A four-rotor camera drone's lower frame plate carries everything else. From its centre, camera toward −y, it holds four motors 85 mm out on the diagonals (Ø7.6 pilot, four M2 × 8 screws along x and y on a 12 mm circle, with 2 mm of leg below and 3 mm of motor thread above), whose three Ø1.5 leads drop 6.4 mm inboard and run inward underneath; a board stack on flush M2 screws at (±18, 0) and (0, ±18); M2 posts at (±85, 0), (0, 85) and (0, ±48); 3 × 4 mm tabs at (±11.5, −84); a 15 mm strap at x = ±12; and a radio holder's 2.2 mm screw and Ø1.9 peg at (0, −54) and (0, −59). Each motor lifts 3.6 N, and a landing puts 16 N on each of two. Antennas work close by, carbon sheet isn't available, and 500 cheap plates are needed a year.

Sheet that lets radio through and costs little points to phenolic laminate, routed. The motor screws leave 8 − 2 − 3 = 3 mm for the plate.

Arms 10 mm wide run from a Ø47.4 hub to Ø19.6 motor pads, with R6 blends at the hub. Where the blend ends, the landing gives 16 × 57.4 / 15 = 61 MPa, against roughly 100 for the laminate. A hoop 5 mm wide joins the motors and carries the outer posts; a 5.8 mm spine carries the others and the radio holder.

Motor leads drop through a window in each pad and rise through a slot 42.3 mm from the centre. In single file they need only 2 mm of width, which leaves 8 mm of arm. Inside corners are at least R1 for the cutter, except at the tab holes, where dog-bones let square tabs seat. The countersinks are on the underside, so the plate is cut that way up in one set-up.

The model, in FreeCAD:

```python
"""Bottom plate."""

import math
import FreeCAD as App
import Part
from FreeCAD import Vector

PLATE_T = 3
MOTOR_R = 85                                    # motor axes and the hoop's centre line
ARMS = (225, 315, 45, 135)                      # rotors 1 to 4
HOOP_W, ARM_W, SPINE_W = 5, 10, 5.8
HOOP_IN, HOOP_OUT = MOTOR_R - HOOP_W / 2, MOTOR_R + HOOP_W / 2
HUB_D = 47.4
HUB_BLEND = 6
CORNER_R = 1                                    # inside corners, other than the arms' at the hub
SPINE_POST_Y = 48
POSTS = [(MOTOR_R, 0), (-MOTOR_R, 0), (0, MOTOR_R), (0, SPINE_POST_Y), (0, -SPINE_POST_Y)]
M2_CLEAR = 2.2
MOTOR_PAD_D = 19.6
PILOT_HOLE = 7.7
LEAD_WINDOW_AT, LEAD_WINDOW_L, LEAD_WINDOW_W = 7.3, 4.2, 5.2   # in the motor pad
ARM_SLOT_AT, ARM_SLOT_L, ARM_SLOT_W = 42.3, 7.8, 2             # motor leads rise here in single file, away from the arm's root
STRAP_SLOT_X, STRAP_SLOT_W, STRAP_SLOT_L = 12, 3, 18
SINK_D = 4.6                                    # ISO 10642 M2
CAMERA_Y, CAMERA_BAY = -84, 20                  # bay for 19 and 20 mm micro cameras
CHEEK_X = (CAMERA_BAY + PLATE_T) / 2
CAMERA_PAD_W, CAMERA_PAD_L, CAMERA_PAD_R = 8, 9.8, 0.6
CROSSPIECE_Y = -87                              # the hoop's straight front edge between the pads
TAB_L, TAB_PLAY, TAB_SIDE_PLAY = 4, 0.05, 0.1   # fore and aft, and across; a 19 mm camera takes a 0.5 washer on each side
RELIEF_R = 0.65                                 # dog-bones in the tab holes
FOOT_PCD = 12
STACK_PITCH = 25.5                              # four M2 on a 25.5 square
STACK_R = STACK_PITCH / math.sqrt(2)
STACK = [(STACK_R, 0), (0, STACK_R), (-STACK_R, 0), (0, -STACK_R)]
CRADLE_Y = -54
PEG_PITCH = 5


def polar(angle, r, side=0.0):
    """The point r out along a bearing, and to its left by side."""
    c, s = math.cos(math.radians(angle)), math.sin(math.radians(angle))
    return r * c - side * s, r * s + side * c


def beside(angle, side, r):
    """The point to the left of a bearing by side, at r from the plate's centre."""
    return polar(angle, math.sqrt(r ** 2 - side ** 2), side)


def prism(wire):
    """A flat wire filled and extruded through the plate's thickness."""
    return Part.Face(wire).extrude(Vector(0, 0, PLATE_T))


def smooth_prism(rounds):
    """A prism whose outline runs counterclockwise over arcs (x, y, r) and their common tangents.

    r is negative where the outline bends to the right.
    """
    normals = []
    for (x0, y0, r0), (x1, y1, r1) in zip(rounds, rounds[1:] + rounds[:1]):
        k = (r0 - r1) / math.hypot(x1 - x0, y1 - y0)
        if abs(k) > 1 - 1e-9:                   # the arcs touch, with no line between them
            k = round(k)
        normals.append(math.atan2(y1 - y0, x1 - x0) - math.acos(k))

    def on_arc(i, angle):
        x, y, r = rounds[i]
        return Vector(x + r * math.cos(angle), y + r * math.sin(angle), 0)

    edges = []
    for i in range(len(rounds)):
        a, b = normals[i - 1], normals[i]
        if rounds[i][2] > 0:
            sweep = (b - a) % (2 * math.pi)
        else:
            sweep = -((a - b) % (2 * math.pi))
        end = on_arc(i, b)
        edges.append(Part.Arc(on_arc(i, a), on_arc(i, a + sweep / 2), end).toShape())
        following = on_arc((i + 1) % len(rounds), b)
        if end.distanceToPoint(following) > 1e-6:
            edges.append(Part.LineSegment(end, following).toShape())
    return prism(Part.Wire(edges))


def pad_corner(arm, side, r):
    """Centre of the corner radius between a motor pad and the hoop, at r from the plate's centre."""
    along = (r ** 2 + MOTOR_R ** 2 - (MOTOR_PAD_D / 2 + CORNER_R) ** 2) / (2 * MOTOR_R)
    return polar(arm, along, side * math.sqrt(r ** 2 - along ** 2))


def arm_side(arm, side):
    """Arcs along one side of an arm, from the hub to the hoop; side is 1 for left, -1 for right."""
    neck = ARM_W / 2 + CORNER_R
    neck_at = MOTOR_R - math.sqrt((MOTOR_PAD_D / 2 + CORNER_R) ** 2 - neck ** 2)
    return [
        (*beside(arm, side * (ARM_W / 2 + HUB_BLEND), HUB_D / 2 + HUB_BLEND), HUB_BLEND),
        (*polar(arm, neck_at, side * neck), CORNER_R),
        (*polar(arm, MOTOR_R), -MOTOR_PAD_D / 2),
        (*pad_corner(arm, side, HOOP_IN - CORNER_R), CORNER_R),
    ]


def spine_side(bearing, side):
    """Arcs along one side of the spine, from the hub to the hoop."""
    offset = side * (SPINE_W / 2 + CORNER_R)
    return [
        (*beside(bearing, offset, HUB_D / 2 + CORNER_R), CORNER_R),
        (*beside(bearing, offset, HOOP_IN - CORNER_R), CORNER_R),
    ]


def tab_hole(x, y):
    """Hole for a camera cheek's tab, with a dog-bone at each corner."""
    inset = (RELIEF_R - 0.05) / math.sqrt(2)
    half_w, half_l = (PLATE_T + TAB_SIDE_PLAY) / 2, (TAB_L + TAB_PLAY) / 2
    reach = inset + math.sqrt(RELIEF_R ** 2 - inset ** 2)
    bulge = RELIEF_R / math.sqrt(2) - inset
    corners = []
    for s, t in ((-1, -1), (1, -1), (1, 1), (-1, 1)):
        points = [
            Vector(x + s * half_w, y + t * (half_l - reach), 0),
            Vector(x + s * (half_w + bulge), y + t * (half_l + bulge), 0),
            Vector(x + s * (half_w - reach), y + t * half_l, 0),
        ]
        corners.append(points if s == t else points[::-1])
    edges = []
    for corner, following in zip(corners, corners[1:] + corners[:1]):
        edges.append(Part.Arc(*corner).toShape())
        edges.append(Part.LineSegment(corner[2], following[0]).toShape())
    return prism(Part.Wire(edges))


def frame_outline():
    """Hub, arms, spine, hoop and camera pads, with motor pads."""
    hub = [(0, 0, -HUB_D / 2)]
    hoop_in, hoop_out = [(0, 0, HOOP_IN)], [(0, 0, HOOP_OUT)]
    pad_x = CAMERA_PAD_W / 2 - CAMERA_PAD_R
    pad_y = CAMERA_PAD_L / 2 - CAMERA_PAD_R
    corner_x = CAMERA_PAD_W / 2 + CORNER_R

    def motor_pad(arm):
        return [
            (*pad_corner(arm, -1, HOOP_OUT + CORNER_R), -CORNER_R),
            (*polar(arm, MOTOR_R), MOTOR_PAD_D / 2),
            (*pad_corner(arm, 1, HOOP_OUT + CORNER_R), -CORNER_R),
        ]

    def camera_pad_inside(x):
        return [
            (*beside(270, x - corner_x, HOOP_IN - CORNER_R), CORNER_R),
            (x - pad_x, CAMERA_Y + pad_y, -CAMERA_PAD_R),
            (x + pad_x, CAMERA_Y + pad_y, -CAMERA_PAD_R),
            (*beside(270, x + corner_x, HOOP_IN - CORNER_R), CORNER_R),
        ]

    front = [
        (*beside(270, -CHEEK_X - corner_x, HOOP_OUT + CORNER_R), -CORNER_R),
        (-CHEEK_X - pad_x, CAMERA_Y - pad_y, CAMERA_PAD_R),
        (-CHEEK_X + pad_x, CAMERA_Y - pad_y, CAMERA_PAD_R),
        (-CHEEK_X + corner_x, CROSSPIECE_Y - CORNER_R, -CORNER_R),
        (CHEEK_X - corner_x, CROSSPIECE_Y - CORNER_R, -CORNER_R),
        (CHEEK_X - pad_x, CAMERA_Y - pad_y, CAMERA_PAD_R),
        (CHEEK_X + pad_x, CAMERA_Y - pad_y, CAMERA_PAD_R),
        (*beside(270, CHEEK_X + corner_x, HOOP_OUT + CORNER_R), -CORNER_R),
    ]
    outline = smooth_prism(motor_pad(45) + hoop_out + motor_pad(135) + hoop_out + motor_pad(225) + hoop_out
                           + front + hoop_out + motor_pad(315) + hoop_out)

    # the openings between hub and hoop, counterclockwise from the right
    openings = [
        hub + arm_side(315, 1) + hoop_in + arm_side(45, -1)[::-1],
        hub + arm_side(45, 1) + hoop_in + spine_side(90, -1)[::-1],
        hub + spine_side(90, 1) + hoop_in + arm_side(135, -1)[::-1],
        hub + arm_side(135, 1) + hoop_in + arm_side(225, -1)[::-1],
        hub + arm_side(225, 1) + hoop_in + camera_pad_inside(-CHEEK_X) + hoop_in + spine_side(270, -1)[::-1],
        hub + spine_side(270, 1) + hoop_in + camera_pad_inside(CHEEK_X) + hoop_in + arm_side(315, -1)[::-1],
    ]
    cuts = [smooth_prism(opening) for opening in openings]
    cuts += [tab_hole(x, CAMERA_Y) for x in (-CHEEK_X, CHEEK_X)]
    cuts += [hole(x, y, M2_CLEAR) for x, y in POSTS]
    return outline.cut(cuts)


def hole(x, y, d):
    """A round hole's cutter."""
    return Part.makeCylinder(d / 2, PLATE_T, Vector(x, y, 0))


MOTOR_SCREWS = [polar(arm, MOTOR_R + x, y) for arm in ARMS for x, y in (polar(a, FOOT_PCD / 2) for a in (45, 135, 225, 315))]
HOLDER_CLEAR = 2.4


def make_bottom_plate():
    cuts = []
    for arm in ARMS:
        cuts.append(hole(*polar(arm, MOTOR_R), PILOT_HOLE))
        window_x, window_y = LEAD_WINDOW_L / 2 - CORNER_R, LEAD_WINDOW_W / 2 - CORNER_R
        cuts.append(smooth_prism([(*polar(arm, MOTOR_R - LEAD_WINDOW_AT + s * window_x, t * window_y), CORNER_R)
                                  for s, t in ((-1, -1), (1, -1), (1, 1), (-1, 1))]))
        cuts.append(smooth_prism([(*polar(arm, ARM_SLOT_AT + s * (ARM_SLOT_L - ARM_SLOT_W) / 2), ARM_SLOT_W / 2)
                                  for s in (-1, 1)]))
    for x in (-STRAP_SLOT_X, STRAP_SLOT_X):
        cuts.append(smooth_prism([(x, s * (STRAP_SLOT_L - STRAP_SLOT_W) / 2, STRAP_SLOT_W / 2) for s in (-1, 1)]))
    cuts += [hole(x, y, M2_CLEAR) for x, y in MOTOR_SCREWS + [(0, CRADLE_Y - PEG_PITCH)]]
    cuts.append(hole(0, CRADLE_Y, HOLDER_CLEAR))

    # 90 degree countersinks, from below
    sink_depth = (SINK_D - M2_CLEAR) / 2
    for x, y in STACK:
        cuts.append(hole(x, y, M2_CLEAR))
        cuts.append(Part.makeCone(SINK_D / 2, M2_CLEAR / 2, sink_depth, Vector(x, y, 0)))
    return frame_outline().cut(cuts)


result = make_bottom_plate()
Part.show(result)
```
